Each drive wheel of a hospital delivery robot hangs on a carrier that slides up and down. We need the fixed stop above that carrier.

Heights are from the floor. The stop hangs from a 4 mm deck plate whose underside is at 271 mm, with a 6.6 mm hole on the stop's axis. The carrier's flat top is at 129.5 mm in normal running and may rise 10 mm before it touches. It must touch rubber: a bought buffer 20 mm across and 10 mm high, with an M6 × 10 stud.

Take the worst blow as twice the loaded robot's weight on one wheel: 1,400 N, straight up. Cables pass nearby, so stay within 40 mm across. It works indoors and dry. We need 400 a year.

The heights settle the length: 271 − 129.5 − 10 of travel − 10 of buffer = 121.5 mm.

A plain round rod does the job, turned from 6061-T6 bar. I take 16 mm. At the tapped ends the section is π/4 × (16² − 6²) = 173 mm², so 1,400 N gives 8 MPa. Strength isn't the limit; the diameter leaves 5 mm of wall round an M6 thread and a broad face for the buffer, which overhangs it by 2 mm all round.

Both ends carry the same M6 thread, 15 mm deep. One takes the buffer's 10 mm stud. The other takes an M6 × 16 screw, which enters 12 mm after the deck. With equal ends the post can't be fitted upside down. The rims have 0.5 mm chamfers.

The model, in build123d:

```python
"""Bump post. One end face lies on z = 0, not at its height from the floor; both ends are alike."""

from build123d import *

WALL = 3  # the deck's top lies this far under BASE_TOP
BASE_TOP = 278
WHEEL_D = 165
AXLE_Z = WHEEL_D / 2
LEAD_IN = 0.5
TRAVEL = 10
CARRIER_HIGH = 47
BUFFER_H = 10
PLATE_T = 4
DECK_TOP = BASE_TOP - WALL
DECK_Z = DECK_TOP - PLATE_T
PILLAR_D = 16
PITCH = {3: 0.5, 4: 0.7, 5: 0.8, 6: 1, 8: 1.25}
THREAD_DEPTH = {4: 12, 5: 16, 6: 15}  # of blind holes
LOW = (Align.CENTER, Align.CENTER, Align.MIN)
HIGH = (Align.CENTER, Align.CENTER, Align.MAX)


def bores(places, d, depth):
    with Locations(*places):
        Cylinder(d / 2, depth, align=HIGH, mode=Mode.SUBTRACT)


def threads(places, size, depth=None):
    """Blind tapped holes against each place's z, with room under the tap."""
    depth = depth or THREAD_DEPTH[size]
    bores(places, size, depth)
    bores(places, size - PITCH[size], depth + 3 * PITCH[size])


def both_ends(length, places=((0, 0),)):
    return [place for x, y in places for place in (Location((x, y, length)), Location((x, y, 0), (180, 0, 0)))]


BUMP_POST_L = DECK_Z - BUFFER_H - TRAVEL - CARRIER_HIGH - AXLE_Z
length = BUMP_POST_L
d = PILLAR_D

with BuildPart() as rod:
    Cylinder(d / 2, length, align=LOW)
    chamfer(rod.edges().filter_by(GeomType.CIRCLE), LEAD_IN)
    threads(both_ends(length), 6)

result = rod.part
```
